Two lifting cylinders swing on a fixed cross shaft, and this piece carries one end of that shaft in the hull's side wall.

- Wall: steel, 5 mm thick, with a round hole of 36.4 mm.
- Shaft: 24.9 mm in diameter, ending 0.5 mm short of the wall's outer face. It must neither turn nor creep sideways.
- Load: 33 kN across the shaft at each end, when the relief valve opens.
- Inside the hull, a swinging beam end passes 15 mm from the wall's inner face.
- Outside, a track frame lies flat on the wall, so nothing may stand proud.
- The piece becomes part of the welded hull.
- Quantity: 400 a year, two per machine.

The 5 mm wall alone would bear 33 kN on 25 × 5 mm, or 264 MPa, which is high for a joint that is loaded at every lift. The boss lengthens the bore to 19 mm, which brings the pressure down to about 70 MPa.

It is turned from S355 bar, which welds readily to the wall. A 36 mm spigot, 5 mm long, centres it in the hole and ends flush outside. The 50 mm body is 14 mm long, so the swinging beam end passes with 1 mm to spare. Its shoulder sits on the wall and leaves room for the weld around it.

Welding pulls the bore, so the 25 mm size is reamed afterwards, in line with the opposite boss. An M6 thread through the middle of the body takes a set screw, which keeps the shaft from turning or creeping.

The model, in FreeCAD:

```python
"""Trunnion boss. Z runs along the bore, from the free end inside the hull outward; the wall lies from z = 14 to 19."""

import FreeCAD as App
import Part
from FreeCAD import Vector

PLATE_T = 5
PIN_D = 25
TRUNNION_BOSS_D = 50
TRUNNION_BOSS_L = 14
TRUNNION_PILOT = 36


def turned(corners):
    """Round piece from the corners (radius, z) of its half section."""
    points = [Vector(r, 0, z) for r, z in corners]
    half = Part.Face(Part.makePolygon(points + points[:1]))
    return half.revolve(Vector(0, 0, 0), Vector(0, 0, 1), 360)


edge = 0.5  # lead-in chamfers
top = TRUNNION_BOSS_L + PLATE_T

boss = turned([
    (TRUNNION_BOSS_D / 2 - edge, 0),
    (TRUNNION_BOSS_D / 2, edge),
    (TRUNNION_BOSS_D / 2, TRUNNION_BOSS_L - edge),
    (TRUNNION_BOSS_D / 2 - edge, TRUNNION_BOSS_L),
    (TRUNNION_PILOT / 2, TRUNNION_BOSS_L),
    (TRUNNION_PILOT / 2, top - edge),
    (TRUNNION_PILOT / 2 - edge, top),
    (PIN_D / 2 + edge, top),
    (PIN_D / 2, top - edge),
    (PIN_D / 2, edge),
    (PIN_D / 2 + edge, 0),
])

# set screw
screw = Part.makeCylinder(6 / 2, TRUNNION_BOSS_D / 2 + 1, Vector(0, 0, TRUNNION_BOSS_L / 2), Vector(1, 0, 0))

result = boss.cut(screw)
Part.show(result)
```
